The fixed half of the front swashplate must slide and tilt but not turn. A pin on it takes the turning force; your part is what the pin runs in.

Datum: the axis of the upper spine tube, 19.9 mm in diameter, which your part must clear. The part stands on an aluminium plate whose face is 41 mm from the mast. That plate has M2.5 threads 9 mm either side and 10.5 mm above the datum.

The pin points at the plate. Its 3 mm tip reaches from 33 to 40.7 mm off the mast; behind that it is 6 mm thick. Its axis moves between 13 and 35.1 mm above the datum, tilt included. The side force is small: the drag of a ball bearing and of the plastic ball at the swashplate's centre, which turns with the mast, and a little from the servo links where they lean. The swashplate is fitted from above, with your part already in place.

One a year. It should run without grease.

With so little force, a flat plate with a slot is enough. I cut it by laser from 3 mm acetal sheet, which slides dry on a metal pin. At 3 mm it covers the pin's tip from 38 mm outward and stays 5 mm clear of the thick part.

The slot is 3.3 mm wide for the 3 mm tip. Its floor is 11.3 mm above the tube axis, just below the pin's lowest edge at 11.5. The plate's top is at 42 mm, above the highest edge at 36.6. The slot is open there, so the swashplate drops in from above.

The foot is 28 mm wide, with two 2.7 mm holes for the screws, and a round cut of 10.1 mm radius clears the tube. Above the foot the outline narrows to 10 mm at the top, which leaves 3.35 mm on each side of the slot. Between slot and tube cut only 1.2 mm remains, but the screwed foot holds both sides.

The model, in build123d:

```python
"""Front guide."""

from build123d import *

UP_Z = 310
TUBE_D = 20
CLEAR = {2: 2.2, 2.5: 2.7, 3: 3.4}
PLATE_W = 26
PLATE_TAP = (9, 10.5)  # from the tube's centre
SWASH_Z = 330
GUIDE_T, GUIDE_TOP, GUIDE_TIP, GUIDE_SLOT = 3, 352, 10, 3.3
GUIDE_DROP = 8.7  # from the ball's centre to the slot's floor
CUT = Mode.SUBTRACT
SIDES = (-1, 1)
rise = 0

foot, top = PLATE_TAP[1] - 4.5, GUIDE_TOP + rise - UP_Z
floor = SWASH_Z + rise - UP_Z - GUIDE_DROP
with BuildPart() as guide:
    with BuildSketch():
        Polygon((-PLATE_W / 2 - 1, foot), (PLATE_W / 2 + 1, foot), (PLATE_W / 2 + 1, foot + 9), (GUIDE_TIP / 2 + 2, foot + 17), (GUIDE_TIP / 2, top),
                (-GUIDE_TIP / 2, top), (-GUIDE_TIP / 2 - 2, foot + 17), (-PLATE_W / 2 - 1, foot + 9), align=None)
        fillet(vertices(), 1)
        Circle(TUBE_D / 2 + 0.1, mode=CUT)
        with Locations((0, (floor + top + GUIDE_SLOT) / 2)):
            SlotOverall(top + GUIDE_SLOT - floor, GUIDE_SLOT, rotation=90, mode=CUT)
        with Locations(*[(s * PLATE_TAP[0], PLATE_TAP[1]) for s in SIDES]):
            Circle(CLEAR[2.5] / 2, mode=CUT)
    extrude(amount=GUIDE_T)

result = guide.part
```
